- Joins an optical measuring head to the tool plate on a robot's wrist. The head must come off and return to the same place while the plate stays on.
- Datum: the plate's lower face, on the spigot's axis; depths run downward.
- Spigot: 19.96 mm across, 16 long, with a groove 5 wide centred at 10 deep, 17 mm across its floor. A 5 mm pin at (15.75, 0) stands out 6 mm.
- The head offers a flat strip 28 mm down, from x −16 to 2 and y −45 to 65, and falls away behind it. The head's cable eye leans over the strip from y 32 on. In the strip are M4 threads at (−6, −33) and (−6, 27.5), and 4 mm dowel holes at (−6, −20) and (−6, 17).
- The head weighs 1.4 kg. The wrist can put 20 N m through the joint, in any direction.
- Clean indoor air; no loose particles near the optics.
- Quantity: 30 a year.

Returning to the same place calls for a close bore and a pin, both cut in one clamping. I mill the bracket from a 6061 block and anodise it black, which sheds nothing and reflects little.

A 40 mm neck takes the spigot in a 20 mm bore, 17 deep, so the faces meet before the spigot bottoms. The 5 mm pin sets the angle. Two M5 set screws, 90° apart, reach into the groove: they push the spigot against the far wall, and the head cannot fall if they work a little loose.

Below, a 7 mm plate follows the head's 18 mm strip, with two dowels and two M4 screws. The screws are 60.5 mm apart, so 20 N m puts 331 N on each. Tipping across the strip, with 8 mm to its edge, it puts 1250 N on each, which an M4 holds. At that load, bending the strip over 11 mm gives 1250×11/(18×7²/6) = 94 MPa, far below the 276 at which 6061-T6 yields. Fillets of 3.2 mm join strip and neck plate and suit the cutter.

The model, in CadQuery:

```python
"""Head bracket. z = 0 lies 8 above the tool plate's lower face, on the spigot's axis, and z points up."""

import math
import cadquery as cq

LEAD_IN = 0.5
CLEAR = {2: 2.4, 2.5: 2.9, 3: 3.4, 4: 4.5, 5: 5.5, 6: 6.6, 8: 9, 12: 13.5}

TOOL_PIN = [(15.75, 0)]
TOOL_PILOT = 20
TOOL_PLATE, NECK, BRACKET_PLATE = 8, 21, 7
SPIGOT = 16
SPIGOT_GROOVE = -18
SPIGOT_END = -TOOL_PLATE - SPIGOT
NECK_D = 40
NECK_SCREWS = (-20, 70)
BRACKET_UNDER = -TOOL_PLATE - NECK - BRACKET_PLATE
BRACKET_SCREWS, BRACKET_PINS = {-1: (-6, -33), 1: (-6, 27.5)}, {-1: (-6, -20), 1: (-6, 17)}

top = BRACKET_UNDER + BRACKET_PLATE
under = cq.Workplane("XY", origin=(0, 0, BRACKET_UNDER))

plate = (
    under.polyline([(-16, -45), (2, -45), (2, 31.5), (-16, 31.5)]).close().extrude(BRACKET_PLATE)
    .union(under.circle(23).extrude(BRACKET_PLATE))
    .edges("|Z")
    .filter(lambda e: abs(math.hypot(e.Center().x, e.Center().y) - 23) < 0.01 and e.Center().x < 3)
    .fillet(3.2)
)

neck = cq.Workplane("XY", origin=(0, 0, top)).circle(NECK_D / 2).extrude(NECK)

bracket = (
    plate.union(neck)
    .faces(">Z").workplane(origin=(0, 0, 0)).hole(TOOL_PILOT, -TOOL_PLATE - (SPIGOT_END - 1))
    .faces(">Z").edges(cq.selectors.RadiusNthSelector(0)).chamfer(LEAD_IN)
    .faces(">Z").workplane(origin=(0, 0, 0)).pushPoints(TOOL_PIN).hole(5, 7)
)

for angle in NECK_SCREWS:
    screw = cq.Workplane("YZ", origin=(0, 0, SPIGOT_GROOVE)).circle(5 / 2).extrude(NECK_D / 2 + 1)
    bracket = bracket.cut(screw.rotate((0, 0, 0), (0, 0, 1), angle))

bracket = bracket.cut(under.pushPoints(list(BRACKET_PINS.values())).circle(4 / 2).extrude(5))
bracket = bracket.cut(under.pushPoints(list(BRACKET_SCREWS.values())).circle(CLEAR[4] / 2).extrude(BRACKET_PLATE))

result = bracket
```
